Two chips in a solid state relay lose 30 W together, and all of it leaves through a flat metal baseplate into the customer's heat sink. Design the layer between plate and sink. It must fill the fine gaps between the two faces, arrive already on the relay, and cost no more than 6 K at 30 W. Count only the 12 × 24 mm patch under the chips as carrying heat.

Measured from its centre, the plate is 42.5 mm wide and 55.7 mm long. A tongue 12.9 mm wide at each end brings it to 58 mm overall. Two M4 screws pass through 5 mm holes at y = ±23.8 mm, and their 9 mm washers press on the plate's front. These screws also earth the plate, so the layer need not conduct electricity.

The sink reaches 85 °C in a closed cabinet. We build 100,000 relays a year.

The 6 K allowance sets thickness and grade together. I choose 0.2 mm of filled silicone. Over 12 × 24 mm it needs 30 × 0.0002 / (0.000288 × 6) = 3.5 W/m·K. At 0.3 mm the same grade would cost 9 K. The silicone is soft enough to fill the fine gaps under screw pressure, and it sticks to the plate's back, so it arrives with the relay.

The pad has the plate's full outline, tongues included, although the heat passes near the middle. A patch under the chips alone would leave the plate's ends unsupported, and the two screws would bend them down towards the sink. With the full outline, the pad also lies under the washers' load.

Two 5 mm holes at 47.6 mm centres match those in the plate and clear the M4 screws, which carry the earth connection past the pad.

A flat sheet with one outline and two holes suits die cutting from a roll at 100,000 a year.

CAD program (OpenSCAD, mm):

```openscad
// Thermal pad.

$fn = 96;

LENGTH = 58;
NOTCH_W = 13.4;
STRIP_PLAY = 0.25;
FIXING_PITCH = 47.6;  // SSR module, two M4
FIXING_D = 5;
PLATE_W = 42.5;
PLATE_L = 55.7;
PLATE_R = 1.3;
TONGUE_W = NOTCH_W - 2 * STRIP_PLAY;
TONGUE_R = 0.5;
TONGUE_ROOT_R = 0.4;
PAD_T = 0.2;
eps = 0.01;

module rounded_rectangle(width, length, r) {
    offset(r = r)
        square([width - 2 * r, length - 2 * r], center = true);
}

// The plate with a tongue at each end, filleted where they meet.
module plate_outline() {
    offset(r = -TONGUE_ROOT_R)
        offset(delta = TONGUE_ROOT_R)
            union() {
                rounded_rectangle(PLATE_W, PLATE_L, PLATE_R);
                rounded_rectangle(TONGUE_W, LENGTH, TONGUE_R);
            }
}

module plate() {
    difference() {
        linear_extrude(height = PAD_T)
            plate_outline();
        for (y = [-FIXING_PITCH / 2, FIXING_PITCH / 2])
            translate([0, y, -eps])
                cylinder(d = FIXING_D, h = PAD_T + 2 * eps);
    }
}

plate();
```
